Cover a finished transformer coil so that its last layer of 1.4 mm wire stays in place and is not scraped during assembly. The coil is 81 x 124.6 mm outside with 16 mm corners, 65 mm high, and sits centrally between two flanges 69 mm apart; core legs stand 50 mm to each side of its axis, and the air between should stay open. A 0.3 mm paper liner in front of each leg bows inward to 46.2 mm from the axis. The upper flange has eight lead slots, 3.1 mm wide, at the front and eight at the back, which reach out over the coil's end. Varnish must still reach the wire in the dip that follows, a small label is stuck on the front, and the coil runs at up to about 120 °C. Ten thousand coils a year.

A thin tape is enough here, as the cover only holds and protects. Three lapped turns of yellow polyester tape make 0.3 mm, wound on the same machine as the coil. A moulded or folded cover would take up the air space and let in no more varnish.

The tape fills the full 69 mm between the flanges, so the outermost turns, 2 mm short of each flange, are covered too. The film itself lets no varnish through; that runs in by the lead slots of the upper flange, into the 2 mm above the end turns. Two laps, each 7 mm high, double the thickness to 0.6 mm. Even there the coil's half width is 41.1 mm, which leaves 8.9 mm to the core legs and 5.1 mm of open air to the liners in front of them.

Pulled tight, the tape follows the wire below: most turns show as flat ridges 0.05 mm high at 1.4 mm pitch. That is low enough for a label to stick.

The model, in build123d:

```python
"""Outer wrap. Tape with two laps; the turns of the last layer show through it as ridges."""

from math import radians, tan
from build123d import *

DRAFT = 0.5
SLOPE = tan(radians(DRAFT))
BOBBIN_H = 74
FLANGE_T = 2.5
COIL_H = BOBBIN_H - 2 * FLANGE_T
SECONDARY = (81, 124.6, 16)
WRAP_T, RIDGE_H, RIDGE_CREST, RIDGE_FLANK, RIDGE_PITCH, RIDGES = 0.3, 0.05, 1, 11, 1.4, 31  # flat ridges
LAP_H, LAP_Z = 7, (-5, 13)


def both_sides(half):
    """A symmetric outline from its right half."""
    return [*half, *[(-x, y) for x, y in reversed(half)]]


def grown(outline, layer):
    """A coil's width, depth and corner radius with one more layer on it."""
    width, depth, radius = outline
    return width + 2 * layer, depth + 2 * layer, radius + layer


def drafted_plan(width, depth, radius):
    """Rounded rectangle whose sides draw away from the bobbin's parting line; the coil follows it."""
    corner = width / 2 - depth / 2 * SLOPE
    with BuildSketch() as plan:
        Polygon(*both_sides([(corner, -depth / 2), (width / 2, 0), (corner, depth / 2)]), align=None)
        fillet(plan.vertices().filter_by(lambda v: abs(v.Y) > 1), radius)
    return plan.sketch


with BuildPart() as ridge:
    with BuildSketch():
        add(drafted_plan(*grown(SECONDARY, WRAP_T + RIDGE_H)))
    extrude(amount=RIDGE_CREST / 2)
    extrude(ridge.faces().sort_by(Axis.Z)[-1], (RIDGE_PITCH - RIDGE_CREST) / 2, taper=RIDGE_FLANK)
    mirror(about=Plane.XY)
with BuildPart() as wrap:
    with BuildSketch():
        add(drafted_plan(*grown(SECONDARY, WRAP_T)))
    extrude(amount=COIL_H / 2, both=True)
    with BuildSketch(*[Plane.XY.offset(z) for z in LAP_Z]):
        add(drafted_plan(*grown(SECONDARY, 2 * WRAP_T)))
    extrude(amount=LAP_H / 2, both=True)
    with Locations(*[(0, 0, n * RIDGE_PITCH - COIL_H / 2) for n in range(1, RIDGES + 1)]):
        add(ridge.part)
    with BuildSketch():
        add(drafted_plan(*SECONDARY))
    extrude(amount=COIL_H / 2, both=True, mode=Mode.SUBTRACT)

result = wrap.part
```
